A column stands on a moving carriage, and I need the piece that joins them. Datum is the centre of the carriage's top, x forward, y sideways.

Below: two raised strips, each 16 mm wide and 144 mm long, centred at y = ±90. Each has M6 threads at x = ±50 and ±64, and a 6 mm dowel at x = 0 standing 8 mm proud. Between the strips a fixed cover passes 10 mm lower.

Above: two cheeks 12 mm thick, centred at y = ±74, with M6 threads in their lower ends at x = -57 and -7. A face plate 12 mm thick, centred at x = 22, has them at y = -45, 0 and 45. The column is built up on the bench and then set down on the carriage.

A hard stop tips the column sideways with 650 N m. It gets moved about all day, so weight counts. 60 a year.

The joint needs two sets of screws: one up into the column on the bench, one down into the carriage afterwards. A flat plate of 6061, 144 x 196 x 12 mm, takes both.

Seven M6 screws enter from below, with heads sunk so the underside stays flush above the passing cover. Eight more go down into the strips. They lie outside the cheeks, so a key reaches them with the column standing.

650 N m over 180 mm is 3.6 kN a side, or 0.9 kN for each of four screws. Between cheek and strip that force bends the plate over 16 mm. With the counterbores taken off, it sees about 20 MPa.

One dowel fits a reamed hole. The other fits a slot 8 mm long and 6.04 mm wide that points at the first, so their distance may stray by 1 mm. Both are cut in the same set-up. Milled, tumbled, anodised.

The part in FreeCAD (millimetres):

```python
"""Column foot."""

import FreeCAD as App
import Part
from FreeCAD import Vector

UP = Vector(0, 0, 1)
DOWN = Vector(0, 0, -1)
LEFT = Vector(-1, 0, 0)


def both(*sizes):
    return [side * size for size in sizes for side in (-1, 1)]


def grid(xs, ys, zs):
    return [Vector(x, y, z) for x in xs for y in ys for z in zs]


CLEAR = {3: 3.4, 4: 4.5, 5: 5.5, 6: 6.6, 8: 9}
SINK = {3: 6.5, 4: 8.2, 5: 9.5, 6: 11, 8: 14.5}
DOWEL = 6
DOWEL_SLOT = (8, 6.04)  # takes the second m6 dowel of a pair, so that their distance may stray; the width holds within 0.02
SLIDE_W = 160
CARRIAGE_L, CARRIAGE_W, WING = 144, 196, 16
WING_Y = (CARRIAGE_W - WING) / 2
WING_SCREWS = both(50, 64)
PLATE = 12
COLUMN_D = 100
RIB_Y = (SLIDE_W - PLATE) / 2
RIB_FOOT_SCREWS = [15, 65]
BACK_FOOT_SCREWS = [-45, 0, 45]


def moved(points, way, by=1):
    return [point + way * by for point in points]


def drilled(shape, points, out, d, depth):
    return shape.cut([Part.makeCylinder(d / 2, depth, point, out * -1) for point in points])


def sunk(shape, points, out, m, depth):
    """Clearance hole and counterbore for a cap screw."""
    shape = drilled(shape, points, out, CLEAR[m], depth)
    return drilled(shape, points, out, SINK[m], m + 0.5)


def hole_and_slot(shape, points, out, depth):
    """Goes over two dowels: the reamed hole locates, and the slot that points at it keeps the piece from turning."""
    hole, slot = points
    shape = drilled(shape, [hole], out, DOWEL, depth)
    length, width = DOWEL_SLOT
    along = (slot - hole).normalize()
    side = out.cross(along) * (width / 2)
    end = along * ((length - width) / 2)
    tip = along * (length / 2)
    outline = Part.Wire([
        Part.Arc(slot + end - side, slot + tip, slot + end + side).toShape(),
        Part.LineSegment(slot + end + side, slot - end + side).toShape(),
        Part.Arc(slot - end + side, slot - tip, slot - end - side).toShape(),
        Part.LineSegment(slot - end - side, slot + end - side).toShape(),
    ])
    return shape.cut(Part.Face(outline).extrude(out * -depth))


def wing_plate():
    """A plate that spans a carriage's two wings."""
    plate = Part.makeBox(CARRIAGE_L, CARRIAGE_W, PLATE, Vector(-CARRIAGE_L / 2, -CARRIAGE_W / 2, 0))
    plate = sunk(plate, grid(WING_SCREWS, both(WING_Y), [PLATE]), UP, 6, PLATE)
    return hole_and_slot(plate, grid([0], both(WING_Y), [PLATE]), UP, PLATE)


def foot_screws():
    return moved(grid(RIB_FOOT_SCREWS, both(RIB_Y), [0]) + grid([COLUMN_D - PLATE / 2], BACK_FOOT_SCREWS, [0]), LEFT, CARRIAGE_L / 2)


foot = wing_plate()
foot = sunk(foot, foot_screws(), DOWN, 6, PLATE)

result = foot
Part.show(result)
```
